- Carries and steers one corner of a 5 t rail carriage; 24 a year.
- Rail: head 50.8 wide and 27 deep. Side play wanted: 1 to 2 mm each way.
- Datum: axle centre, middle of the wheel. The rail's top is 125 below it.
- Axle: 50 diameter, with a 14 × 9 × 100 key sunk 5.5.
- A bearing's inner ring, 62.8 outside, bears on each end of the hub; the two faces are 110 apart. The outer rings must not be touched.
- Side plates stand 109 apart, with openings 111 wide round the axle. Steel lies 144.9 above the axle.
- Load 24 kN; drive torque up to 800 N m; 2 m/min, indoors, with flux dust.

The rail sets the tread: 250 mm across, with a floor 54 wide, which leaves 1.6 mm each side of the head. The flanges rise 15 mm, well short of the head's 27 mm depth, and lean outward by 4 mm so that they do not scrape along the rail. At 24 kN the tread sees 24,000 / (250 × 45) = 2 MPa of projected pressure.

I turn it from C45, because the tread can then be induction hardened against grit while the hub stays tough. The bore is ground and the keyway broached. At 800 N m the key presses with 32 kN on 86 × 3.5 mm, or 106 MPa.

The hub is 110 long to meet both bearings, but its ends narrow to 61 mm, so they touch only the inner rings. The rim is 90 wide and clears the side plates by more than 9 mm; the boss inside it is 100 wide and clears them by 4.6 mm.

CAD program (CadQuery, mm):

```python
"""Guide wheel."""

import cadquery as cq

AXLE_Z = 140
TREAD_R = 125
WHEEL_W = 90
HUB_L = 110
GUIDE_GROOVE = 54
SHAFT_D = 50
KEY = (14, 9, 100)
HUB_KEYWAY = SHAFT_D / 2 + 3.8

groove = GUIDE_GROOVE
bore_r = SHAFT_D / 2 + 0.02

half = [
    (bore_r, HUB_L / 2 - 1),
    (bore_r + 1, HUB_L / 2),
    (30.5, HUB_L / 2),
    (30.5, WHEEL_W / 2 + 5),
    (60 - 2, WHEEL_W / 2 + 5),
    (60, WHEEL_W / 2 + 5 - 2),
    (60, WHEEL_W / 2),
    (AXLE_Z - 3, WHEEL_W / 2),
    (AXLE_Z, WHEEL_W / 2 - 3),
    (AXLE_Z, groove / 2 + 4),
    (TREAD_R, groove / 2),
]

wheel = (
    cq.Workplane("XZ")
    .polyline(half + [(r, -z) for r, z in reversed(half)])
    .close()
    .revolve(360, (0, 0), (0, 1))
)

hub_keyway = cq.Workplane("XY").box(HUB_KEYWAY, KEY[0], HUB_L, centered=(False, True, True))

result = wheel.cut(hub_keyway)
```
